We need the part that carries the lifting column of a hand-operated UHV manipulator. It joins the rim of the base flange, a 304L disc 152 mm across and 20 mm thick; ports and chamber screws take up the disc's top.

Datum: the disc's axis and sealing face, y to the back.

- Two 19.02 mm guide rods, ends tapped M8, stand at x ±31.75, y 84, z 14.5.
- A stop post, also tapped M8, stands at x 0, y 89. Its shoulder rests at z 19.5; its 18.95 mm pilot is 4 mm long.
- A scale takes an M3 screw in the right side at x 50.8, y 82, z 10.

In the worst attitude the column brings 33 N m: probe 44 N x 0.38 m, air 140 N x 0.084 m, stage about 4 N m. The stage comes down to z 22. Nothing may reach below z 0, because the base lies on that face for machining. Bakes reach 200 °C. Make 100 a year.

The base offers only its rim, so I weld the foot on. It is 304L like the base, so both grow alike in a bake, and it is milled from plate with a 76 mm radius to fit the disc.

At 19 mm thick it leaves 0.5 mm of rim above and below. Both arc edges have a 1 mm bevel, so that two like seams pull evenly. With the seams about 18 mm apart, 33 N m puts 1.8 kN on each.

Welding still moves the part, so the three 19.05 mm seats are bored afterwards, with the base lying on its finished face. They are 5 mm deep; the post's 4 mm pilot stays off the floor and its shoulder seats on top.

Each rod brings about 17 N m, which pries at 9 mm, inside the rod's chamfer, with 1.9 kN. An M8 screw from below holds that by preload. Its 8 mm head sinks 8.5 mm, so nothing hangs below, and 5.5 mm of steel remains under the seat.

CAD program (build123d, mm):

```python
"""Foot. Origin on the base flange's axis, in the foot's underside, which lies 0.5 mm above the base's sealing face."""

from build123d import *

WIDTH = 101.6
BREAK = 0.3
PITCH = {3: 0.5, 4: 0.7, 5: 0.8, 6: 1.0, 8: 1.25}
CLEARANCE = {3: 3.4, 4: 4.5, 5: 5.5, 6: 6.6, 8: 9.0}
COUNTERBORE = {3: 6.0, 4: 7.6, 5: 9.5, 6: 10.5, 8: 14.0}
M3_TAP = 7
BASE_D = 152
FOOT_T = 19
FOOT_BACK = 105
FOOT_WELD_BEVEL = 1  # above and below, so that the two seams pull alike; the beads fill it
FOOT_SEAT, HEAD_SINK_M8 = 5, 8.5  # M8 screws keep the rods seated with the payload lying sideways
ROD_D, ROD_X, ROD_Y = 19.05, 31.75, 84
SCREW_Y = 89
SCALE_Y = 82
SIDES = (-1, 1)
RODS = [(s * ROD_X, ROD_Y) for s in SIDES]
FOOT_SEATS = [RODS[0], (0, SCREW_Y), RODS[1]]
UP = (0, 0, 1)
DOWN = (0, 0, -1)
LEFT = (-1, 0, 0)
ON_BASE = (Align.CENTER, Align.CENTER, Align.MIN)


def at_height(points, z):
    return [(x, y, z) for x, y in points]


def drill(places, way, d, depth):
    with Locations(*[Plane(p, z_dir=way) for p in places]):
        Cylinder(d / 2, depth, align=ON_BASE, mode=Mode.SUBTRACT)


def seat(places, way, d, depth):
    """A bore that fits, with its lead-in."""
    drill(places, way, d, depth)
    with Locations(*[Plane(p, z_dir=way) for p in places]):
        Cone(d / 2 + BREAK, d / 2 - BREAK, 2 * BREAK, align=ON_BASE, mode=Mode.SUBTRACT)


def tap_blind(places, way, size, depth):
    """A thread at its major diameter; the tap drill goes three pitches deeper."""
    drill(places, way, round(size - PITCH[size], 1), depth + 3 * PITCH[size])
    drill(places, way, size, depth)


def counterbore(places, way, size, depth, sink):
    drill(places, way, CLEARANCE[size], depth)
    drill(places, way, COUNTERBORE[size], sink)


def rims(part, d):
    """The circular edges of that diameter."""
    return part.edges().filter_by(GeomType.CIRCLE).filter_by(lambda edge: abs(2 * edge.radius - d) < 1e-3).sort_by(Axis.Z)


with BuildPart() as foot:
    with BuildSketch():
        Rectangle(WIDTH, FOOT_BACK, align=(Align.CENTER, Align.MIN))
        Circle(BASE_D / 2, mode=Mode.SUBTRACT)
    extrude(amount=FOOT_T)
    chamfer(rims(foot, BASE_D), FOOT_WELD_BEVEL)
    seat(at_height(FOOT_SEATS, FOOT_T), DOWN, ROD_D, FOOT_SEAT)
    counterbore(at_height(FOOT_SEATS, 0), UP, 8, FOOT_T, HEAD_SINK_M8)
    tap_blind([(WIDTH / 2, SCALE_Y, FOOT_T / 2)], LEFT, 3, M3_TAP)

result = foot.part
```
